- Closes the front of a tracked machine's belly, from its floor up to a tube across the nose. It slides over rubble, sheds water and lets cooling air in.
- Datum: the ground, and the front face of a hollow cross member (x = 0), whose underside is 190 high.
- Nose tube: 50 in diameter, axis at x = 502, 699 high.
- Arms run from the cross member to the tube on both sides, 800 apart between their inner faces.
- Towing plates, 12 thick, lie on the arms' inner faces around the tube and reach 37 below its axis. Between them 776 is free.
- Both neighbours are structural steel, and the pan is fixed to them permanently.
- Stones over 35 mm must not pass through it.
- The ground under it may rise at up to 44°, like the track's ramp beside it.
- Loads: knocks and scraping. Wet and muddy. 40 a year.

One sheet, folded twice, makes the whole nose without a seam for rubble to catch. It is 4 mm S355, laser-cut, and welded at its two ends.

It starts flat, lapping 30 mm under the cross member so that the weld does not depend on an exact edge. It then rises at 43°, in step with the track's ramp, to a height of 360. From there it stands steeper, 24° from vertical, and meets the nose tube on its underside. The folds have a 6 mm inside radius and also stiffen the sheet across its width.

At 770 wide it passes between the arms with 15 mm to spare on each side, and just below the tube between the towing plates with 3 mm. Lower down, where the arms stand well above it, its sides are open: mud falls out, but a stone can come in there.

The slopes carry 120 holes of 30 mm, in eight rows of fifteen at 46 mm pitch, which leaves 16 mm of steel between neighbours. The flat part and the upper part of the steep face stay closed.

CAD program (FreeCAD, mm):

```python
"""Front pan. +x is the front and z the height above the ground; the cross member's front face, the brief's datum, is at x = 425."""

import FreeCAD as App
import Part
from FreeCAD import Vector
from math import cos, radians, sin, tan


def toward(point, length, angle):
    """The point so far from another, at an angle from +x."""
    return (point[0] + length * cos(radians(angle)), point[1] + length * sin(radians(angle)))


def at_height(point, angle, z):
    """Where a line through the point, at that angle, reaches the height z."""
    return (point[0] + (z - point[1]) / tan(radians(angle)), z)


BEAM_REAR = -495
FLOOR_Z = 190
CROSS_TUBE = (120, 60, 5)  # width, height, wall
CROSS_X = (BEAM_REAR + CROSS_TUBE[0] / 2, 365)  # the middles of the rear cross member and of the front one, which bears the pan
PAN_T, PAN_R, PAN_LAP, PAN_HOLE_D, PAN_HOLE_PITCH = 4, 6, 30, 30, 46
BAR_D = 50
FRONT_BAR = (927, 699)
PAN_FLOOR_Z = FLOOR_Z - PAN_T / 2
FRONT_PAN_W, FRONT_LEAN, FRONT_KNEE_Z, FRONT_SLOPE = 770, 24, 360, 43
FRONT_KNEE = at_height(FRONT_BAR, 90 - FRONT_LEAN, FRONT_KNEE_Z)
FRONT_PAN_LINE = [toward(FRONT_BAR, BAR_D / 2, 270 - FRONT_LEAN), FRONT_KNEE, at_height(FRONT_KNEE, FRONT_SLOPE, PAN_FLOOR_Z),
                  (CROSS_X[1] + CROSS_TUBE[0] / 2 - PAN_LAP, PAN_FLOOR_Z)]
FRONT_PAN_ROWS = [(0, 170 + k * PAN_HOLE_PITCH, 15) for k in range(4)] + [(1, 60 + k * PAN_HOLE_PITCH, 15) for k in range(4)]


def bent_side(line, radius, offset):
    """The edges of one side of a bent plate, offset from its middle line with bends of that middle radius."""
    points = [Vector(x, 0, z) for x, z in line]
    along = [(q - p).normalize() for p, q in zip(points, points[1:])]
    shifts = [a.cross(Vector(0, 1, 0)) * offset for a in along]
    edges = []
    start = points[0] + shifts[0]
    for i in range(1, len(points) - 1):
        half = along[i - 1].getAngle(along[i]) / 2
        setback = radius * tan(half)
        inward = (along[i] - along[i - 1]).normalize()
        centre = points[i] + inward * (radius / cos(half))
        bend_start = points[i] - along[i - 1] * setback + shifts[i - 1]
        bend_end = points[i] + along[i] * setback + shifts[i]
        bend_middle = centre - inward * (bend_start - centre).Length
        edges.append(Part.LineSegment(start, bend_start).toShape())
        edges.append(Part.Arc(bend_start, bend_middle, bend_end).toShape())
        start = bend_end
    end = points[-1] + shifts[-1]
    edges.append(Part.LineSegment(start, end).toShape())
    return edges, points[0] + shifts[0], end


def bent_strip(line, thickness, radius):
    """The section of a bent plate, from its middle line and inside radius."""
    edges_a, start_a, end_a = bent_side(line, radius + thickness / 2, thickness / 2)
    edges_b, start_b, end_b = bent_side(line, radius + thickness / 2, -thickness / 2)
    caps = [Part.LineSegment(start_a, start_b).toShape(), Part.LineSegment(end_a, end_b).toShape()]
    return Part.Face(Part.Wire(Part.sortEdges(edges_a + edges_b + caps)[0]))


def hole_row(line, flange, distance, holes, diameter, pitch):
    """A row of cylinders across one flange of a pan, through its middle plane."""
    (x0, z0), (x1, z1) = line[flange], line[flange + 1]
    along = Vector(x1 - x0, 0, z1 - z0).normalize()
    normal = along.cross(Vector(0, 1, 0))
    base = Vector(x0, 0, z0) + along * distance - normal * PAN_T
    return [Part.makeCylinder(diameter / 2, 2 * PAN_T, base + Vector(0, (k - (holes - 1) / 2) * pitch, 0), normal)
            for k in range(holes)]


rows = [hole_row(FRONT_PAN_LINE, *row, PAN_HOLE_D, PAN_HOLE_PITCH) for row in FRONT_PAN_ROWS]
section = bent_strip(FRONT_PAN_LINE, PAN_T, PAN_R)
pan = section.translated(Vector(0, -FRONT_PAN_W / 2, 0)).extrude(Vector(0, FRONT_PAN_W, 0))
pan = pan.cut([hole for row in rows for hole in row])

result = pan
Part.show(result)
```
